Please draw the shaft that joins a ball feed rotor to its gear. Measure along the axis from the ball plane, positive to the rear. The plastic rotor has a D-shaped socket for a 6 mm shaft, 5.4 across the flat, from -4.8 to 7.6; a 2.2 wall with a 3.2 hole closes its front, and the rotor must not slide off forward. Two plain bushes with 6.16 bores run from 7.8 to 16.5 and from 31.8 to 40.5.

The gear sits between them on a 6.12 bore, with a 2.6 wide slot across its front face, whose floor is at 27.65. A cover closes the space at 48. Peak torque is 0.9 N m at up to 25 rpm, and a jammed ball adds 26 N sideways at the rotor. Dry indoor use, 10,000 a year.

Stresses are low. In a 6 mm shaft 0.9 N m gives 21 MPa of torsion, or about 33 where the cross hole weakens it, and 26 N about 12 mm ahead of the front bush's middle gives 15 MPa of bending. So I choose for machining: free-cutting steel, turned from bar, 48.3 long, and blackened.

At the front a flat, 5.4 across and 12.6 long, drives the rotor. An M3 thread 8.5 deep in the end takes a screw through the rotor's front wall, and the drill goes 2 mm deeper for the tap.

The gear is driven by a 2.5 mm cross pin in its slot. The pin sees 150 N on each side, 31 MPa in shear. Its hole is 0.02 under size, so it stays put. Behind the rear bush a groove 5 in diameter and 0.8 wide, starting at 40.6, takes an E-clip. Clip and rotor then hold the shaft endways. Both ends have 0.4 chamfers.

CAD program (build123d, mm):

```python
"""Rotor shaft."""

import math
from build123d import *

CUT = Mode.SUBTRACT


def tan(angle):
    return math.tan(math.radians(angle))


def rect(u0, u1, v0, v1, r=0):
    return [(u0, v0, r), (u1, v0, r), (u1, v1, r), (u0, v1, r)]


PLATE_Y = 33
SHAFT_D, SHAFT_FLAT, SHAFT_FRONT, SHAFT_END, FLAT_END, SHAFT_THREAD = 6, 5.4, -4.8, 43.5, 7.8, 8.5
CROSS_PIN_D = 2.5
CROSS_PIN_Y = 26.4
CROSS_PIN_GRIP = 0.02
CLIP_GROOVE, CLIP_T = 5, 0.7  # DIN 6799
BUSH_L = 7.5
CLIP_Y = PLATE_Y + BUSH_L + 0.1


def across(axis, at):
    """The sketch plane across an axis. Its coordinates are (y, z) across x, (x, z) across y and (x, y) across z."""
    return {"x": Plane.YZ.offset(at), "y": Plane.XZ.offset(-at), "z": Plane.XY.offset(at)}[axis]


def outline(corners, grow=0.0):
    """A sketch through corners (u, v) or (u, v, radius), grown all round."""
    points = [Vector(c[0], c[1]) for c in corners]
    hand = math.copysign(1, sum(a.cross(b).Z for a, b in zip(points, points[1:] + points[:1])))
    bends, edges = [], []
    for k, corner in enumerate(corners):
        into, out = (points[k] - points[k - 1]).normalized(), (points[(k + 1) % len(points)] - points[k]).normalized()
        tip = points[k] + Vector(into.Y + out.Y, -into.X - out.X) * (hand * grow / (1 + into.dot(out)))
        if len(corner) > 2 and corner[2]:
            r = max(corner[2] + grow * math.copysign(1, into.cross(out).Z * hand), 0.3)
            half = math.acos(into.dot(out)) / 2
            bends.append((tip - into * r * math.tan(half), tip + (out - into).normalized() * r * (1 / math.cos(half) - 1), tip + out * r * math.tan(half)))
        else:
            bends.append((tip,))
    for bend, following in zip(bends, bends[1:] + bends[:1]):
        if len(bend) == 3:
            edges.append(Edge.make_three_point_arc(*bend))
        if (following[0] - bend[-1]).length > 1e-5:
            edges.append(Edge.make_line(bend[-1], following[0]))
    return Face(Wire(edges))


def prism(axis, corners, start, end, grow=0.0, mode=Mode.ADD):
    """Extrudes an outline along an axis from start to end."""
    way = across(axis, end).origin - across(axis, start).origin
    extrude(across(axis, start) * outline(corners, grow), way.length, dir=way.normalized(), mode=mode)


def pins(axis, spots, d, start, end, draft=0.0, mode=Mode.ADD):
    """Round bosses or pins of diameter d at start; a positive draft narrows them toward end."""
    way = across(axis, end).origin - across(axis, start).origin
    seats = [Plane(across(axis, start).from_local_coords(spot), z_dir=way) for spot in spots]
    tip = d / 2 - way.length * tan(draft)
    add([Solid.make_cone(d / 2, tip, way.length, seat) if draft else Solid.make_cylinder(d / 2, way.length, seat) for seat in seats], mode=mode)


def holes(axis, spots, d, start, end, draft=0.0):
    pins(axis, spots, d, start, end, draft, CUT)


def turned(profile, axis="z", mode=Mode.ADD, arc=360):
    """Revolves a profile of (radius, place along the axis) about y or z."""
    revolve((Plane.XZ if axis == "z" else Plane.XY) * outline(profile), Axis.Z if axis == "z" else Axis.Y, arc, mode=mode)


r, groove = SHAFT_D / 2, (CLIP_Y, CLIP_Y + CLIP_T + 0.1)
with BuildPart() as part:
    turned([(0, SHAFT_FRONT), (r - 0.4, SHAFT_FRONT), (r, SHAFT_FRONT + 0.4), (r, groove[0]), (CLIP_GROOVE / 2, groove[0]), (CLIP_GROOVE / 2, groove[1]), (r, groove[1]), (r, SHAFT_END - 0.4), (r - 0.4, SHAFT_END), (0, SHAFT_END)], "y")
    prism("z", rect(SHAFT_FLAT - r, r + 1, SHAFT_FRONT - 1, FLAT_END), -r, r, mode=CUT)
    holes("y", [(0, 0)], 3, SHAFT_FRONT, SHAFT_FRONT + SHAFT_THREAD)
    holes("y", [(0, 0)], 2.5, SHAFT_FRONT, SHAFT_FRONT + SHAFT_THREAD + 2)
    holes("x", [(CROSS_PIN_Y, 0)], CROSS_PIN_D - CROSS_PIN_GRIP, -r, r)

result = part.part
```
